The electronics of a folding quadcopter sit on its centre frame and need a removable cover. The datum is the midpoint between the front rotors, in the plane of the arms; y runs aft and z up.

- Cover the frame's top from the nose to y = 310, 117 mm either side at the widest.
- Nose hold: the lower frame plate, underside at z = -19.5, with a tongue 50 mm wide reaching to y = -12.5.
- Rear hold: one hand screw into a post at y = 281, top at z = 39.5, through a rubber grommet with an 8 mm neck and 1.5 mm flanges.
- Rubber pads press upward at x = ±62, y = 5.5, z = 29.5 and at x = ±94.5, y = 142, z = 25.5.
- The 30 mm front arms leave sideways and fold 70 degrees aft with the cover on.
- Light, stiff enough not to flutter, and no barrier to radio.
- Light rain; 3,000 a year.

A large, thin shell that radio passes through suggests formed plastic sheet. ABS forms easily, and vacuum forming gives a 1 mm skin over this area with one tool.

The nose curls down past the front arms and ends in a lip that hooks under the lower plate. Pulled straight up, the lip would lock on the tool and on the frame. So the part leaves both 52 degrees forward of upright, and the lip is trimmed square to that direction. The pads push the skin up and hold the lip against the plate.

Flat sheet would flutter, so the crown is curved and carries a raised spine in two steps of 2.2 mm. Ribs on either side of the tongue keep the nose central, and the sides end in a turned-down rim. The sides are trimmed open for the arms.

At the rear the skin blends into a level seat, 15 mm across at z = 42, with an 8 mm hole. The grommet lies flat there on the post.

CAD program (FreeCAD, mm):

```python
"""Canopy."""

import math
import FreeCAD as App
import Part
from FreeCAD import Vector

POST_Y = 281
CANOPY_WALL, CANOPY_PULL, CANOPY_LIP = 1, 52, -27  # it leaves its tool, and the frame, 52 degrees forward of upright
CANOPY_STEP, CANOPY_BLANK = 22, 144  # from one section to the next, outward from the centre line; half width before trimming
CANOPY_SECTIONS = [  # guide points (y, z) from the lip under the nose to the tail
    [(13, -47), (-24, -15), (-41, 12), (-24, 50), (19, 74), (75, 83), (130, 77), (185, 65), (240, 50), (290, 39), (340, 27)],
    [(14, -44), (-21, -13), (-36, 11), (-19, 46), (22, 68), (75, 77), (130, 71), (185, 60), (240, 48), (290, 38), (340, 24)],
    [(23, -36), (-5, -11), (-17, 7), (-6, 34), (26, 50), (75, 58), (130, 55), (185, 46), (240, 40), (290, 33), (340, 14)],
    [(24, -34), (-2, -11), (-11, 7), (-4, 27), (26, 37), (75, 42), (130, 38), (185, 33), (240, 28), (290, 23), (340, 7)],
    [(20, -40), (-12, -12), (-22, 9), (-11, 34), (24, 44), (75, 34), (130, 28), (185, 25), (240, 21), (290, 15), (340, 1)],
    [(17, -44), (-17, -14), (-25, 9), (-12, 36), (24, 46), (75, 30), (130, 23), (185, 23), (240, 18), (290, 11), (340, -3)],
    [(17, -44), (-17, -14), (-25, 9), (-12, 36), (24, 45), (75, 28), (130, 21), (185, 21), (240, 17), (290, 10), (340, -4)]]
CANOPY_PLAN = [(0, -60, 0), (98, -60, 0), (98, 15, 100), (105, 72, 3), (94, 86, 7.5), (106, 118, 60), (127, 168, 6),
               (75, 207, 28), (76, 273, 50), (51, 313, 40), (0, 329, 100)]
RIB_X, RIB_INNER, RIB_HIGH, RIB_FOOT = 46, 0.58, 2.2, 4  # the spine's two steps; the inner one lies at this share of the outer one's x
RIB_SWELL, RIB_CURL, INNER_CURL = (6, -20, 120), (32, 240, 340), (0.3, 72, 145)  # by how much, from y, to y
INNER_FADE, OUTER_FADE, RIM_FADE = (1, 80, 125), (1, 265, 325), (1, 175, 235)
RIM_X, RIM_BEVEL, RIM_W = 87, 0.75, 17  # the turned-down rim of cuffs and flares
CUFF_SWEEP, FLARE_SWEEP = (6, 10, 75), (38, 85, 195)
SEAT_Z, SEAT_D, SEAT_BLEND = 42, 15, 14  # level seat for the grommet
GROMMET_HOLE = 8


def outline(half):
    """A face that is symmetric about x = 0, from the corners of its right half."""
    corners = [c for c in half if c[0] or c[2]] + [(-x, y, r) for x, y, r in half[::-1] if x]
    points = [Vector(x, y, 0) for x, y, _ in corners]
    arcs, ends = [], []
    for i, (_, _, radius) in enumerate(corners):
        p = points[i]
        if not radius:
            arcs.append(None)
            ends.append((p, p))
            continue
        back = (points[i - 1] - p).normalize()
        ahead = (points[(i + 1) % len(points)] - p).normalize()
        angle = back.getAngle(ahead) / 2
        start = p + back * (radius / math.tan(angle))
        end = p + ahead * (radius / math.tan(angle))
        middle = p + (back + ahead).normalize() * (radius / math.sin(angle) - radius)
        arcs.append(Part.Arc(start, middle, end).toShape())
        ends.append((start, end))
    edges = []
    for i, arc in enumerate(arcs):
        if arc:
            edges.append(arc)
        edges.append(Part.LineSegment(ends[i][1], ends[(i + 1) % len(ends)][0]).toShape())
    return Part.Face(Part.Wire(edges))


def ease(f):
    f = min(max(f, 0), 1)
    return f * f * (3 - 2 * f)


def ramp(y, size, start, end):
    return size * ease((y - start) / (end - start))


def blend(guides, s):
    """The point at s on the cubic spline that these guide points draw."""
    i = min(max(int(s), 0), len(guides) - 4)
    f = s - i
    weights = ((1 - f) ** 3, 3 * f ** 3 - 6 * f * f + 4, -3 * f ** 3 + 3 * f * f + 3 * f + 1, f ** 3)
    return tuple(sum(w * v for w, v in zip(weights, column)) / 6 for column in zip(*guides[i:i + 4]))


def past(a, b):
    return tuple(2 * p - q for p, q in zip(a, b))


def canopy_row(t):
    row = [blend([past(s[0], s[1]), *s, past(s[-1], s[-2])], t) for s in CANOPY_SECTIONS]
    return [row[1], *row, past(row[-1], row[-2])]


def canopy_crown(x, t):
    """The plain surface, at x across and t from the lip (0) to the tail (10)."""
    return Vector(x, *blend(canopy_row(t), abs(x) / CANOPY_STEP))


def canopy_lines(t):
    """Where this row lies fore and aft, and where the inner rib, the outer rib and the rim's ridge cross it."""
    y = canopy_crown(RIB_X, t).y
    rib = RIB_X + ramp(y, *RIB_SWELL) - ramp(y, *RIB_CURL)
    return y, rib * (RIB_INNER - ramp(y, *INNER_CURL)), rib, RIM_X + ramp(y, *CUFF_SWEEP) + ramp(y, *FLARE_SWEEP)


def canopy_skin(x, t):
    """The crown with the two steps of the spine, the rim of cuffs and flares and the grommet's seat."""
    y, inner, rib, ridge = canopy_lines(t)
    beyond = lambda edge, radius: (abs(x) - edge + math.hypot(abs(x) - edge, radius)) / 2
    lift = sum(RIB_HIGH * ease((line - abs(x)) / RIB_FOOT + 0.5) * (1 - ramp(y, *fade)) for line, fade in ((inner, INNER_FADE), (rib, OUTER_FADE)))
    lift -= RIM_BEVEL * (beyond(ridge, 1) - beyond(ridge + RIM_W, 4)) * (1 - ramp(y, *RIM_FADE))
    along = (canopy_crown(x, t + 0.01) - canopy_crown(x, t - 0.01)).normalize()
    point = canopy_crown(x, t) + Vector(0, -along.z, along.y) * lift
    seat = 1 - ease((math.hypot(x, point.y - POST_Y) - SEAT_D / 2) / SEAT_BLEND)
    return point + Vector(0, 0, (SEAT_Z - point.z) * seat)


def canopy_face(depth):
    """The untrimmed skin, lofted through cross curves, at a depth under the outside."""
    curves = []
    for t in [k / 4 for k in range(30)] + [7.5, 7.7, 7.88] + [8.04 + 0.14 * k for k in range(15)]:
        _, inner, rib, ridge = canopy_lines(t)
        half = [inner * f for f in (0, 0.23, 0.46, 0.66, 0.8, 0.9, 0.95, 1, 1.05, 1.1, 1.18)]
        half += [half[-1] + (0.93 * rib - half[-1]) * f for f in (0.33, 0.7)] + [rib * f for f in (0.93, 0.965, 1, 1.035, 1.07, 1.13)]
        half += [half[-1] + (ridge - half[-1]) * f for f in (0.13, 0.3, 0.5, 0.7, 0.85, 0.95, 1)]
        half += [ridge + (CANOPY_BLANK - ridge) * f for f in (0.04, 0.1, 0.18, 0.28, 0.4, 0.56, 0.76, 1)]
        row = []
        for x in half:
            normal = (canopy_skin(x + 0.5, t) - canopy_skin(x - 0.5, t)).cross(canopy_skin(x, t + 0.01) - canopy_skin(x, t - 0.01))
            row.append(canopy_skin(x, t) - normal.normalize() * depth)
        row = [Vector(-p.x, p.y, p.z) for p in row[:0:-1]] + row
        curve = Part.BSplineCurve()
        curve.buildFromPolesMultsKnots(row, [4] + [1] * (len(row) - 4) + [4], [float(k) for k in range(len(row) - 2)], False, 3)
        curves.append(Part.Wire([curve.toShape()]))
    return Part.makeLoft(curves, False, False, False, 8).Faces[0]


outer, inner = canopy_face(0), canopy_face(CANOPY_WALL)
rims = [a.Curve.makeRuledSurface(b.Curve).toShape() for a, b in zip(outer.Edges, inner.Edges)]
skin = Part.makeCompound([outer, inner, *rims])
skin.sewShape()
canopy = Part.makeSolid(skin.Shells[0])

plan = outline(CANOPY_PLAN)
plan.translate(Vector(0, 0, -100))
canopy = canopy.common(plan.extrude(Vector(0, 0, 200)))

# the lip that hooks under the lower plate
under = Part.makeBox(300, 100, 40, Vector(-150, -50, CANOPY_LIP - 40))
under.rotate(Vector(0, 0, 0), Vector(1, 0, 0), CANOPY_PULL)
canopy = canopy.cut(under)

canopy = canopy.cut(Part.makeCylinder(GROMMET_HOLE / 2, 20, Vector(0, POST_Y, SEAT_Z - 10)))

result = canopy
Part.show(result)
```
